Please design the lid of a small blower's scroll, which also carries the motor. Datum: fan axis at the joint face, z up.

The scroll below is open at the top. At its floor, 9.2 below the joint, its wall follows three arcs with centres on the y axis (y, radius): (0.5, 26.5), (-2.5, 29.5), (2.5, 34.5), and ends in a mouth at y = 27, from x = 15.2 to 34.5. The wall leans outward by 1°, so at the joint it stands 0.16 further out. Its three screw bosses are at (-33.5, 6), (-19.5, -31) and (38.5, -4). The impeller's disc, 50 across, lies 0.8 below the joint, and its 5.6 mm hub rises to z = 5.2. The motor is 20.1 across, with a 6.1 x 1.6 boss and a 9 mm shaft that must end at z = -1.4. A steel strap, 0.5 thick, with holes at y = ±13.8 presses the motor down. All screws are thread-forming, 2.3 x 8. It runs at 11,000 rpm with 0.55 N mm, in filtered room air. We build 100,000 a year.

The shaft's end fixes the motor's height: -1.4 + 9 puts its face 7.6 mm above the joint. If the motor stood on a flat 1.6 mm lid, the shaft would hang 7.4 mm into the scroll, among the blades. So the lid has a turret, 22 mm across at the top, and the impeller's hub turns inside it.

A hole 0.1 mm wider than the motor's boss centres the motor on the fan axis. Two bosses beside the turret take the strap's screws, with about 7.5 mm of thread each.

A lip, 1 mm deep, enters the scroll and centres the lid there, so impeller and scroll stay concentric without pins. It also makes the joint harder for air to leak through. Three lugs take screws into the housing.

ABS is stiff enough for a motor of this size and moulds flat. All features lie along the axis, so a simple two-part mould makes it.

The model, in CadQuery:

```python
"""Fan cover. The fan's axis is x = y = 0; the joint face is at z = 26.2 (SCROLL_Z), not at 0."""

import math
import cadquery as cq

DRAFT = 1
THIN = 1.6
PILOT = 1.8
CLEAR = 2.6
BOSS = 5
EAR_D = 7
MOTOR_D = 20.1
MOTOR_BOSS = 6.1
STRAP_SCREW = 13.8
SCROLL_Z = 26.2
FAN_MOTOR_Z = 33.8
VOLUTE = (0.5, 26.5), (-2.5, 29.5), (2.5, 34.5)  # centre along y and radius of each arc
TONGUE_ANGLE, MOUTH_Y = 55, 27
FAN_LUGS = (-33.5, 6), (-19.5, -31), (38.5, -4)  # from the fan's axis


def lean(height, angle=DRAFT):
    return abs(height) * math.tan(math.radians(angle))


STRAP_SCREWS = [(0, side * STRAP_SCREW) for side in (-1, 1)]


def peg(d, z0, z1, angle=DRAFT, y=0, start=0, sweep=360):
    """A boss or core pin, d across at z0, or the sector of one from the start angle on."""
    return (
        cq.Workplane("XZ", origin=(0, y, 0))
        .polyline([(0, z0), (d / 2, z0), (d / 2 - lean(z1 - z0, angle), z1), (0, z1)])
        .close()
        .revolve(sweep, (0, 0), (0, 1))
        .rotate((0, y, 0), (0, y, 1), start)
    )


def bar(x0, x1, reach, z0, z1, angle=DRAFT):
    """A bar along y, from -reach to reach, with drafted sides that stand at x0 and x1 at z0."""
    inset = lean(z1 - z0, angle)
    return (
        cq.Workplane("XZ")
        .polyline([(x0, z0), (x1, z0), (x1 - inset, z1), (x0 + inset, z1)])
        .close()
        .extrude(reach, both=True)
    )


def slab(width, length, z0, z1, angle=DRAFT):
    """A round-ended rib along y that has this size at z0."""
    end = (length - width) / 2
    return (
        bar(-width / 2, width / 2, end, z0, z1, angle)
        .union(peg(width, z0, z1, angle, end, 0, 180))
        .union(peg(width, z0, z1, angle, -end, 180, 180))
    )


def volute(grow, mouth, z0, z1, angle=DRAFT):
    """The room round the impeller, wider by grow; it opens toward +y and ends at mouth."""
    (y0, r0), (y1, r1), (y2, r2) = VOLUTE
    tongue = r0 * math.cos(math.radians(TONGUE_ANGLE)) - grow
    outlet = (
        cq.Workplane("YZ")
        .polyline([(y2, z0), (mouth, z0), (mouth - lean(z1 - z0, angle), z1), (y2, z1)])
        .close()
        .extrude(2 * r2)
        .intersect(bar(tongue, r2 + grow, 2 * mouth, z0, z1, angle))
    )
    return (
        peg(2 * (r1 + grow), z0, z1, angle, y1, 90, 180)
        .union(peg(2 * (r2 + grow), z0, z1, angle, y2, 270, 90))
        .union(peg(2 * (r0 + grow), z0, z1, angle, y0, 0, 90))
        .union(outlet)
    )


def scroll_flange(lug, z0, z1):
    flange = volute(THIN, MOUTH_Y, z0, z1, 0)
    for x, y in FAN_LUGS:
        ear = (
            cq.Workplane("XY", origin=(0.9 * x, 0.9 * y, z0))
            .slot2D(0.2 * math.hypot(x, y) + lug, lug, math.degrees(math.atan2(y, x)))
            .extrude(z1 - z0)
        )
        flange = flange.union(ear)
    return flange


top = SCROLL_Z + THIN
lip = volute(0, MOUTH_Y, SCROLL_Z, SCROLL_Z - 1, 5).cut(  # lip that centres it in the scroll
    volute(-1.1, MOUTH_Y + 1, SCROLL_Z, SCROLL_Z - 1, -5)
)

cover = (
    scroll_flange(EAR_D, SCROLL_Z, top)
    .union(lip)
    .union(peg(MOTOR_D + 2, FAN_MOTOR_Z, top, -2))
    .union(slab(BOSS - 0.4, 2 * STRAP_SCREW + BOSS - 0.4, FAN_MOTOR_Z, top, -DRAFT))
    .cut(peg(MOTOR_D + 2 - 2 * THIN, FAN_MOTOR_Z - THIN, SCROLL_Z, -2))
)

result = (
    cover.faces(">Z")
    .workplane(origin=(0, 0, FAN_MOTOR_Z))
    .hole(MOTOR_BOSS + 0.1)
    .pushPoints(STRAP_SCREWS)
    .hole(PILOT)
    .pushPoints(FAN_LUGS)
    .hole(CLEAR)
)
```
